A double-row ball bearing, 24 mm outside with an outer ring 1.5 mm thick, carries the turning nut of a small piston drive, and this part must hold that outer ring down in its block against up to 240 N. The ring stands 0.1 mm proud of the block; four M3 screws on a 26 mm square round the bearing's axis pass through the block into a motor below. A 17 mm shoulder turns in the middle, a 24 mm flange turns 1.9 mm above the ring, the block is 38 mm wide, and a sensor stands 20 mm behind the axis; 300 are made a year.

There are only 1.9 mm between the bearing and the turning flange, so this has to be a thin flat plate. Sheet of 1.5 mm leaves 0.4 mm of air under the flange. Stainless steel 304 needs no coating that would use up part of that gap.

The outline is a 35 mm square with 3 mm corners, which stays inside the block's width and clear of the sensor. The hole in the middle is 22 mm. It overlaps the outer ring by 1 mm all round, yet stays outside the inner ring, whose edge lies inside 21 mm, and clears the turning shoulder by 2.5 mm.

Four 3.4 mm holes take the motor's own screws, so the plate needs no fasteners of its own. Because the ring stands 0.1 mm proud, the screws clamp the bearing before the plate can touch the block. Laser cutting gives the whole form, and tumbling takes off the burr.

CAD program (CadQuery, mm):

```python
"""Retainer."""

import cadquery as cq

CLEAR = {2: 2.4, 2.5: 2.9, 3: 3.4, 4: 4.5, 6: 6.6}
SHEET = 1.5
MOTOR_PILOT = 22
MOTOR_SCREWS = [(x, y) for x in (-13, 13) for y in (-13, 13)]
RETAINER_W = 35

retainer = (
    cq.Workplane("XY")
    .box(RETAINER_W, RETAINER_W, SHEET, centered=(True, True, False))
    .edges("|Z")
    .fillet(3)
    .cut(cq.Workplane("XY").circle(MOTOR_PILOT / 2).extrude(SHEET))
    .cut(cq.Workplane("XY").pushPoints(MOTOR_SCREWS).circle(CLEAR[3] / 2).extrude(SHEET))
)

result = retainer
```
